In a wearable arm support, this part holds the bearing of the upright shoulder pivot and ends the arm's swing after 158°. Heights are from the frame's top face: the frame is 6 mm thick below it, a 3 mm plate lies on it, and both have a 20.2 mm hole and fixings for four M3 screws on a 30 mm circle, at ±60° and ±140°. A 12 mm shaft turns in the part, between a 42 mm disc at +7 mm and an end washer at −9.6 mm; the disc has a groove 4.2 mm wide and 2.5 mm deep on a 17 mm radius, with a centreline arc of 179°; at mid-swing its middle stands at 180°, halfway between the screws at ±140°. The load is 31 N m of tilt and 15 N m against the end of the swing. Yearly need: 1,000.

Tilt is the hard load, so the two bearings go as far apart as disc and washer allow. I press a PTFE-lined flanged bush, 12 × 14 × 7, into each end of a 14 mm bore. Their 1 mm flanges put the faces at +6 and −8.5 mm and leave 0.1 mm of end play. At 31 N m over about 9 mm, each bush sees 3.4 kN, or 45 MPa, of the 250 its lining bears.

The body is turned from 7075 bar, with boss and bore in one chucking so that they run true. The 20 mm boss leaves a 3 mm wall, and the 42 mm flange is 3 mm thick, with countersunk screws so that the disc passes over them.

The flange's top is milled down round a curved lug, 3.4 mm wide and 3.1 mm high, that runs in the groove. At the stop it takes 15 / 0.017 = 880 N over a 33 mm² root, or 27 MPa.

CAD program (FreeCAD, mm):

```python
"""Pivot housing."""

from math import cos, radians, sin
import FreeCAD as App
import Part
from FreeCAD import Vector

DISC_D = 42
LOCK_PLATE_T = 3
FLANGE_T = 3
LINER_D = 14
BOSS_D = 20
BOSS_END = -8.5
HOUSING_PCD, SCREW_ANGLES = 30, (-140, -60, 60, 140)  # uneven, so that each piece fits one way only
STOP_R = 17
LUG_W = 3.4
LUG_H = 3.1
LUG_ARC = 24
FLANGE_TOP = LOCK_PLATE_T + FLANGE_T
LEAD_IN = 0.3
CLEAR = {3: 3.4, 4: 4.5}
SUNK_HEAD = {3: 6.72, 4: 8.96}  # ISO 10642


def polar(radius, angle):
    return Vector(radius * cos(radians(angle)), radius * sin(radians(angle)), 0)


def half_section(points):
    """The section of a turned piece through (radius, z)."""
    return Part.Face(Part.makePolygon([Vector(r, 0, z) for r, z in points + points[:1]]))


HOUSING_SCREWS = [polar(HOUSING_PCD / 2, angle) for angle in SCREW_ANGLES]


def stop_arc(arc, width):
    start, end = 180 - arc / 2, 180 + arc / 2
    inner, outer = STOP_R - width / 2, STOP_R + width / 2
    start_tip = polar(STOP_R, start) + polar(width / 2, start - 90)
    end_tip = polar(STOP_R, end) + polar(width / 2, end + 90)
    return Part.Face(Part.Wire([
        Part.Arc(polar(outer, start), polar(outer, 180), polar(outer, end)).toShape(),
        Part.Arc(polar(outer, end), end_tip, polar(inner, end)).toShape(),
        Part.Arc(polar(inner, end), polar(inner, 180), polar(inner, start)).toShape(),
        Part.Arc(polar(inner, start), start_tip, polar(outer, start)).toShape(),
    ]))


def stop_lug():
    return stop_arc(LUG_ARC, LUG_W)


r, boss, seat, mouth = DISC_D / 2, BOSS_D / 2, LINER_D / 2, LINER_D / 2 + 2 * LEAD_IN  # 14 H7
housing = half_section([(mouth, BOSS_END), (boss - 0.4, BOSS_END), (boss, BOSS_END + 0.4), (boss, LOCK_PLATE_T), (r - 0.3, LOCK_PLATE_T),
                        (r, LOCK_PLATE_T + 0.3), (r, FLANGE_TOP), (mouth, FLANGE_TOP), (seat, FLANGE_TOP - 2 * LEAD_IN), (seat, BOSS_END + 2 * LEAD_IN)])
housing = housing.revolve(Vector(0, 0, 0), Vector(0, 0, 1), 360)
lug = stop_lug().translated(Vector(0, 0, FLANGE_TOP)).extrude(Vector(0, 0, LUG_H))
housing = housing.fuse(lug).removeSplitter()

hole_r, head_r = CLEAR[3] / 2, SUNK_HEAD[3] / 2
sink = head_r - hole_r
for p in HOUSING_SCREWS:
    housing = housing.cut(Part.makeCylinder(hole_r, FLANGE_TOP + 1, p))
    housing = housing.cut(Part.makeCone(hole_r, head_r, sink, p + Vector(0, 0, FLANGE_TOP - sink)))

result = housing.removeSplitter()
Part.show(result)
```
